Rubble falls on the lift cylinder at the left of our robot's first boom, and the cylinder needs a guard outside it. Take the boom's root pin as origin: x along the boom, z toward its back, y to the left.

Three steel posts end at y = 270, with M8 threads 16 mm deep, at (x, z) = (130, -52), (330, -52) and (760, 30). The cylinder, 92 mm across, lies in the plane y = 195. As the boom rises, a fixed lug swings past the root pin: it reaches 314 mm from that pin, and out to y = 264 with its pin head. Keep everything within y = 390, for doorways.

The guard takes knocks and shaking all day, and is replaced when broken. 40 a year.

A guard that is hit all day should spring back. Thin steel would keep each dent and could end up against the cylinder. I use 6 mm polycarbonate, cut flat and bent hot over a form with 15 mm inside radii, which avoids a mould for 40 a year.

The main face lies on the posts, 6 mm outside the lug's pin head. It is 295 mm high between its bends. Below, a 95 mm lip turns in at 45 degrees; above, a 110 mm lip turns in by 60. They cover the cylinder's flanks and stiffen the sheet.

The upper lip would meet the swinging lug near the root, so the sheet is cut away there on a slope, and that lip starts only at x = 430. The cut's inner corner, at (x, z) = (430, 185), has a 20 mm radius, because polycarbonate that is knocked all day cracks from a sharp notch.

The three holes are 12 mm, for steel sleeves 10 mm across. The M8 screws then clamp steel and don't crush the plastic. The holes are wide for the sake of heat and frost. Between the outer posts, 635 mm apart, polycarbonate moves 1.2 mm more than steel over 35 degrees. Holes of 10.2 mm would allow only 0.2 mm, and the sheet could crack there; 12 mm holes allow 2 mm. A washer under each screw's head, 24 mm across and 2 mm thick, covers the hole. I choose sleeves 6.5 mm long, a little more than the sheet's thickness, so that it can slide under the washers. M8 x 20 screws then reach 11.5 mm into the posts.

The part in build123d (millimetres):

```python
"""Left shield."""

import math
from build123d import *

SLEEVE_HOLE = 12  # wide of the 10 mm sleeve, so that the sheet can move in heat and frost
SHIELD_Y = 270
SHIELD_T = 6
SHIELD_POSTS = [(130, -52), (330, -52), (760, 30)]
X = Vector(1, 0, 0)
Y = Vector(0, 1, 0)


def polar(radius, angle, about=(0, 0)):
    return about[0] + radius * math.cos(math.radians(angle)), about[1] + radius * math.sin(math.radians(angle))


def bearing_of(a, b):
    return math.degrees(math.atan2(b[1] - a[1], b[0] - a[0]))


def joined(parts):
    """A closed wire through single points and three-point arcs, with straight lines between them."""
    edges = []
    for part, after in zip(parts, parts[1:] + parts[:1]):
        if len(part) == 3:
            edges.append(Edge.make_three_point_arc(*part))
        if (part[-1] - after[0]).length > 1e-6:
            edges.append(Edge.make_line(part[-1], after[0]))
    return Wire(edges)


def corners(*points):
    """An outline through (x, y) or (x, y, radius) corners."""
    parts = []
    for before, (x, y, *r), after in zip(points[-1:] + points[:-1], points, points[1:] + points[:1]):
        p = Vector(x, y)
        u, v = (Vector(*before[:2]) - p).normalized(), (Vector(*after[:2]) - p).normalized()
        half = math.radians(u.get_angle(v)) / 2
        parts.append([p + u * (r[0] / math.tan(half)), p + (u + v).normalized() * (r[0] / math.sin(half) - r[0]), p + v * (r[0] / math.tan(half))] if r and r[0] else [p])
    return joined(parts)


def blank(outline, *openings):
    face = Face(outline, list(openings))
    return face if face.normal_at().Z > 0 else -face


def strip(points, t, r):
    """The section of folded sheet: one face runs through the points, the metal lies to its left, r is the inside radius."""
    ways = [bearing_of(a, b) for a, b in zip(points, points[1:])]
    face, back = [], []
    for p, a, b in zip(points, ways[:1] + ways, ways + ways[-1:]):
        turn = (b - a + 180) % 360 - 180
        face.append((*p, turn and r + t * (turn > 0)))
        back.append((*polar(t / math.cos(math.radians(turn / 2)), a + turn / 2 + 90, p), turn and r + t * (turn < 0)))
    return blank(corners(*face, *back[::-1]))


def along_x(face, x0, x1, mode=Mode.ADD):
    """Extrudes a sketch in (y, z)."""
    extrude(Plane.YZ.offset(x0) * face, x1 - x0, dir=X, mode=mode)


def along_y(face, y0, y1, mode=Mode.ADD):
    """Extrudes a sketch in (x, z)."""
    extrude(Plane.XZ.offset(-y0) * face, y1 - y0, dir=Y, mode=mode)


def boss(at, way, d, length, mode=Mode.ADD):
    with Locations(Plane(at, z_dir=way)):
        Cylinder(d / 2, length, align=(Align.CENTER, Align.CENTER, Align.MIN), mode=mode)


def bore(at, way, d, depth):
    boss(at, way, d, depth, Mode.SUBTRACT)


SHIELD_FOLDS, SHIELD_R = (-80, 215), 15
side = 1

y, (front, back) = SHIELD_Y + SHIELD_T, SHIELD_FOLDS
points = [polar(95, 225, (y, front)), (y, front), (y, back), polar(110, 150, (y, back))]
lip = Plane((0, side * y, front), x_dir=X, z_dir=(0, side, -1))
with BuildPart() as p:
    along_x(strip([(side * u, v) for u, v in points][::side], SHIELD_T, SHIELD_R), 20, 800)
    along_y(blank(corners((0, -30), (20, -30), (430, back - 30, 20), (430, 400), (0, 400))), -400, 400, Mode.SUBTRACT)  # the inner corner is round, so that no crack starts there
    extrude(lip * blank(corners((0, -side * 20), (20, -side * 20), (140, -side * 100), (0, -side * 100))), 10, both=True, mode=Mode.SUBTRACT)  # lies outside the sheet and removes nothing: the lower lip stays whole
    for x, z in SHIELD_POSTS:
        bore((x, side * SHIELD_Y, z), Y * side, SLEEVE_HOLE, SHIELD_T)

result = p.part
```
